- Short upright that props the middle of a thin deck plate in a floor-standing motion rig.
- Heights are from the floor. The plate's underside is at 183 mm. The plate is 3 mm thick, with a 6.6 mm hole on the leg's axis.
- Below is a bought levelling foot, 40 mm across, with an M6 stud. Its free thread runs from 25 to 80 mm.
- The foot must adjust by 5 mm up and down.
- Load: up to 50 N downward if the other props stand low.
- A supply cable has to be tied to the leg's side.
- Dry indoor air. 40 a year.

The load is tiny, so the leg is shaped by its two ends. Both want an M6 thread on the axis, and slotted 20 x 20 profile already has a 5 mm core hole that takes the tap. One saw cut to length and two tapped ends make the part, with no drilling or turning.

At 120 mm long its lower end stands 183 - 120 = 63 mm above the floor, so 17 mm of the stud is engaged. The thread is 22 mm deep, which leaves 5 mm to screw the foot further in. Screwed out by 5 mm, the stud still holds for 12 mm, twice its diameter. The upper thread is equally deep and takes a screw through the plate.

The square outside gives the cable a flat to lie on under its tie.

The model, in CadQuery:

```python
"""Centre leg, upright. z = 0 is its lower end, 63 mm above the floor."""

import math
import cadquery as cq

PROFILE = 20
SLOT, SLOT_LIP, SLOT_WIDE, SLOT_DEEP, WEB, CORE, PROFILE_R = 6, 1.6, 12, 6, 1.5, 5, 1.5  # 20 series, slot 6
LEG_L = 120
END_THREAD = 22  # M6 in the profile's core


def profile(length):
    half, web = PROFILE / 2, WEB / math.sqrt(2)
    lip, floor = half - SLOT_LIP, half - SLOT_DEEP
    side = [(half, SLOT / 2), (lip, SLOT / 2), (lip, SLOT_WIDE / 2), (SLOT_WIDE / 2 + web, SLOT_WIDE / 2), (floor, floor - web)]
    slot = cq.Workplane("XY").polyline(side + [(x, -y) for x, y in reversed(side)]).close().extrude(length)
    body = cq.Workplane("XY").rect(PROFILE, PROFILE).extrude(length).edges("|Z").fillet(PROFILE_R)
    for i in range(4):
        body = body.cut(slot.rotate((0, 0, 0), (0, 0, 1), 90 * i))
    return body.faces(">Z").workplane(origin=(0, 0, length)).hole(CORE)


length = LEG_L

result = (
    profile(length)
    .cut(cq.Workplane("XY").circle(3).extrude(END_THREAD))
    .cut(cq.Workplane("XY", origin=(0, 0, length)).circle(3).extrude(-END_THREAD))
)
```
